In a coffee machine's brewing cylinder a plunger pushes out the spent coffee, and a spring draws it back. This part sits on the end of the plunger's stem and takes the spring's thrust. It must never come off.

Datum z = 0 is the plane of the spring's end coil; the stem comes from above.

- Stem: PPS-GF40, a cross of two ribs, 8.1 × 2.0 mm at its end, which lies at z 0. It grows by 0.55 degrees a side upward.
- Spring: 32 mm outside, 28 mm inside, 2 mm wire. It presses with up to about 50 N while nothing backs the cap.
- Fixed stop: a flat plate that meets the cap from below once a cup and pushes the plunger up.

Hot water and coffee drip on it. 200,000 a year, 11,000 strokes each.

"Never come off" decides the material: the same PPS-GF40 as the stem, so that the two can be welded by ultrasound. It also stands hot water. One simple moulding, parted at the spring's seat, does it.

The base is a disc 33 mm across and 2.5 mm thick, a little wider than the spring. A low ring on it, 26.8 mm across and 3 mm high, centres the coils with 0.6 mm of play a side.

The stem enters a central boss, 12 mm across and 6 mm high, with a cross-shaped socket. It ends on the disc, so the stop's push goes straight into the stem.

A socket of exactly the stem's size would leave 0 mm of overlap to melt, and the weld couldn't be trusted to hold the cap on. So the socket's lower 3 mm is 0.2 mm a side narrower than the stem, which melts its way in, and the upper 3 mm is 0.1 mm a side wider, to guide it. The weld runs all round the cross, and the spring loads it lightly: 50 N / (4 × 8.1 × 3 mm²) = 0.5 MPa. A 1 mm hole through the disc lets out the air that the stem would otherwise trap under its end.

The disc bends most at the boss: 50 N × 9 mm / (π × 12 × 2.5² / 6) = 11 MPa, which is low for this material. When the spring is fully compressed, the flat underside lies on the stop and the disc hardly bends at all.

The part in FreeCAD (millimetres):

```python
"""Spring cap. The brief's z = 0, the spring's seat, lies at CAP_Z here; up is the same."""

from math import radians, tan
import FreeCAD as App
import Part
from FreeCAD import Vector

DRAFT = 0.55
CAP_Z = -122.5
STEM_Z = -60.5
MELT, GUIDE = 0.2, 0.1  # a side: the stem's overlap in the weld, and its play above


def lean(height):
    """How far a drafted wall leans in over a height."""
    return height * tan(radians(DRAFT))


def rect(w, h, z):
    """A centred rectangular wire at height z."""
    x, y = w / 2, h / 2
    return Part.makePolygon([
        Vector(-x, -y, z),
        Vector(x, -y, z),
        Vector(x, y, z),
        Vector(-x, y, z),
        Vector(-x, -y, z),
    ])


def cross(width, thick, z0, z1):
    """A stem of two crossed ribs."""
    inset = 2 * lean(abs(z1 - z0))
    ribs = [
        Part.makeLoft([rect(w, h, z0), rect(w - inset, h - inset, z1)], True, True)
        for w, h in ((width, thick), (thick, width))
    ]
    return ribs[0].fuse(ribs[1]).removeSplitter()


# Disc, spring ring and central boss in one profile of (radius, z) corners
profile = [
    (0, CAP_Z - 2.5),
    (33 / 2 - lean(2.5), CAP_Z - 2.5),
    (33 / 2, CAP_Z),
    (13.4, CAP_Z),
    (13.2, CAP_Z + 3),
    (11.6, CAP_Z + 3),
    (11.4, CAP_Z),
    (12 / 2, CAP_Z),
    (12 / 2 - lean(6), CAP_Z + 6),
    (0, CAP_Z + 6),
]
wire = Part.makePolygon([Vector(r, 0, z) for r, z in profile + profile[:1]])
cap = Part.Face(wire).revolve(Vector(0, 0, 0), Vector(0, 0, 1), 360)

# Socket for the stem: the lower 3 mm is welded to it, the upper 3 mm guides it in
cap = cap.cut(cross(9.3 - 2 * MELT, 3.2 - 2 * MELT, STEM_Z, CAP_Z))
cap = cap.cut(cross(9.3 + 2 * GUIDE, 3.2 + 2 * GUIDE, STEM_Z, CAP_Z + 3))

# Vent for the air under the stem
cap = cap.cut(Part.makeCone(0.5, 0.5 - lean(3), 3, Vector(0, 0, CAP_Z - 2.5)))

result = cap.removeSplitter()
Part.show(result)
```
